This part joins the cylinder tube of an electric actuator to its belt case and holds the screw's thrust bearings down. Zero is the plane on which the tube stands; minus is into the case.

- Case: recess 110 mm across, floor at −7.5; below it a 47 mm bearing bore, with a shim on the bearings' outer rings at −10
- Tube: 64 mm bore, 75 mm outside, to be centred by its bore
- A rubber-like stop ring, 46 × 55.5 × 36 mm, stands at zero and must stay put
- A 45 mm ball nut can dip to −3; a 28 mm screw collar turns in the middle
- Case threads M6 on a 94 mm circle: six at 30°, 90° and so on, which also clamp the tube, and two at 60° and 240° for use before the tube is on
- A 12 mm sensor tube passes 46 mm from the axis, at 180°
- Peak pull from the bearings: 13.6 kN

We need 360 a year.

All the seats are concentric, so the foot is turned from C45 bar and then drilled in a jig.

A 46.95 mm pilot enters the bearing bore and presses on the shim. The 109.6 mm disc has 0.4 mm of play in its recess, so only the pilot centres it. On top, a rim 63.97 mm across and 4 mm high centres the tube. Its 55 mm inside grips the 55.5 mm stop ring.

A well 47 mm wide and 4 mm deep gives the ball nut 1 mm to spare at its lowest point. The well leaves the thinnest section, 3.5 mm, above the pilot. With the bearing load about 2 mm inside it, 13,600 × 2 / (π × 47) = 184 N·mm per mm, or about 90 MPa in bending. That suits steel.

Six plain 6.6 mm holes pass the tube's screws. Two countersunk ones let flush screws hold the bearings in before the tube goes on.

The model, in build123d:

```python
"""Tube foot. The brief's zero, on which the tube stands, lies at z = 150 (CASE_TOP) here."""

import math
from collections import namedtuple
from build123d import *

RUNNING = 0.03
CASE_Z = 105
CASE_H = 45
CASE_TOP = CASE_Z + CASE_H
BEARING_D = 47
BEARING_W = 14
BEARING_Z = 111.5
BEARING_TOP = BEARING_Z + 2 * BEARING_W
SHIM_T = 0.5
FOOT_PILOT_Z, FOOT_PILOT_L, FOOT_PILOT_D, FOOT_PLAY = BEARING_TOP + SHIM_T, 2.5, BEARING_D - 0.05, 0.4  # the tube foot centres in the bearings' own bore
FOOT_Z, FOOT_D, FOOT_BORE, FOOT_WELL, FOOT_WELL_Z, FOOT_SCREW_R = FOOT_PILOT_Z + FOOT_PILOT_L, 110, 39, 47, 146, 47
TUBE_BORE = 64
CUSHION_D = 55
CUSHION_SUNK = 4
SENSOR_X = -46
SENSOR_D = 12
PITCH = {3: 0.5, 4: 0.7, 5: 0.8, 6: 1, 8: 1.25, 10: 1.5, 12: 1.75, 16: 2, 24: 3}
CLEAR = {3: 3.4, 4: 4.5, 5: 5.5, 6: 6.6, 8: 9, 10: 11, 12: 13.5, 24: 24.5}
UNDER_REAMER = 0.6  # a blind hole is drilled so much deeper than it is reamed
SUNK_HEAD = 2.24  # ISO 10642, times the thread
DOWN = (0, 0, -1)
Round = namedtuple("Round", "outside inside threads", defaults=((), ()))  # a turned outline: (diameter, z[, chamfer]), z rising
Bore = namedtuple("Bore", "at d depth along kind blind sink", defaults=(DOWN, "drill", False, ()))  # sink: (d,) a cone, (d, depth) a step


def sin(angle):
    return math.sin(math.radians(angle))


def cos(angle):
    return math.cos(math.radians(angle))


def ring_of(radius, angles, x=0):
    return [(x + radius * cos(a), radius * sin(a)) for a in angles]


def chamfered(outline):
    """The (diameter, z) points of a turned outline, with its chamfers cut."""
    points = []
    for k, (d, z, *edge) in enumerate(outline):
        for other in (outline[k - 1], outline[k + 1]) if edge else ():
            way = Vector((other[0] - d) / 2, other[1] - z).normalized() * edge[0]
            points.append((d + 2 * way.X, z + way.Y))
        points += [] if edge else [(d, z)]
    return points


def half_section(shape):
    inside = shape.inside or [(0, z) for d, z, *_ in (shape.outside[0], shape.outside[-1]) if d]
    with BuildSketch(Plane.XZ) as sketch:
        with BuildLine():
            Polyline([(d / 2, z) for d, z in chamfered(shape.outside) + chamfered(inside)[::-1]], close=True)
        make_face()
    return sketch.sketch


def barrel(d, start, end, edge=0.5, bore=False):
    """A plain diameter with both edges broken, as an outline."""
    face = d + (2 if bore else -2) * edge
    return [(face, start), (d, start + edge), (d, end - edge), (face, end)]


def cutter(hole):
    """The room of one hole. A blind thread has three pitches of core hole under it; a "point" hole ends in the drill's cone."""
    over = 0 if hole.blind else 0.5
    points = [(hole.d, -0.5), (hole.d, hole.depth + over)]
    if len(hole.sink) == 1:
        points[:1] = [(hole.sink[0], -0.5), (hole.sink[0], 0), (hole.d, (hole.sink[0] - hole.d) / 2)]
    elif hole.sink:
        points[:1] = [(hole.sink[0], -0.5), hole.sink, (hole.d, hole.sink[1])]
    if hole.kind == "tap" and hole.blind:
        core = round(hole.d - PITCH[hole.d] + 0.001, 1)
        points += [(core, hole.depth), (core, hole.depth + 3 * PITCH[hole.d])]
    if hole.kind == "ream" and hole.blind:
        points += [(hole.d - 0.2, hole.depth), (hole.d - 0.2, hole.depth + UNDER_REAMER), (0, hole.depth + UNDER_REAMER + 0.3 * hole.d)]
    if hole.kind == "point":
        points.append((0, hole.depth + 0.3 * hole.d))
    room = Solid.revolve(half_section(Round(points)).face(), 360, Axis.Z)
    return room.moved(Plane(hole.at, z_dir=hole.along).location)


def cutters(holes):
    return [cutter(hole) for hole in holes]


FOOT_SCREWS, FOOT_KEEPERS = ring_of(FOOT_SCREW_R, range(30, 360, 60)), ring_of(FOOT_SCREW_R, (60, 240))  # the two hold the bearings in until the tube is on
FOOT_TOP = CASE_TOP + CUSHION_SUNK
TUBE_FOOT = Round(  # its rim centres the tube by the honed bore itself, and holds the cushion
    [*barrel(FOOT_PILOT_D, FOOT_PILOT_Z, FOOT_Z, 0.3)[:2], (FOOT_PILOT_D, FOOT_Z), *barrel(FOOT_D - FOOT_PLAY, FOOT_Z, CASE_TOP),
     (TUBE_BORE - RUNNING, CASE_TOP), *barrel(TUBE_BORE - RUNNING, CASE_TOP, FOOT_TOP)[2:]],
    [*barrel(FOOT_BORE, FOOT_PILOT_Z, CASE_TOP, bore=True)[:2], (FOOT_BORE, FOOT_WELL_Z), (FOOT_WELL, FOOT_WELL_Z), (FOOT_WELL, CASE_TOP),
     (CUSHION_D, CASE_TOP), *barrel(CUSHION_D, CASE_TOP, FOOT_TOP, bore=True)[2:]],
)


def foot_holes(top, thickness):
    return [*[Bore((x, y, top), CLEAR[6], thickness) for x, y in FOOT_SCREWS], Bore((SENSOR_X, 0, top), SENSOR_D + 0.2, thickness)]


TUBE_FOOT_HOLES = foot_holes(CASE_TOP, CASE_TOP - FOOT_Z) + [Bore((x, y, CASE_TOP), CLEAR[6], CASE_TOP - FOOT_Z, sink=(SUNK_HEAD * 6,)) for x, y in FOOT_KEEPERS]
shape = TUBE_FOOT
holes = TUBE_FOOT_HOLES

with BuildPart() as piece:
    revolve(half_section(shape), Axis.Z)
    if holes:
        add(cutters(holes), mode=Mode.SUBTRACT)

result = piece.part
```
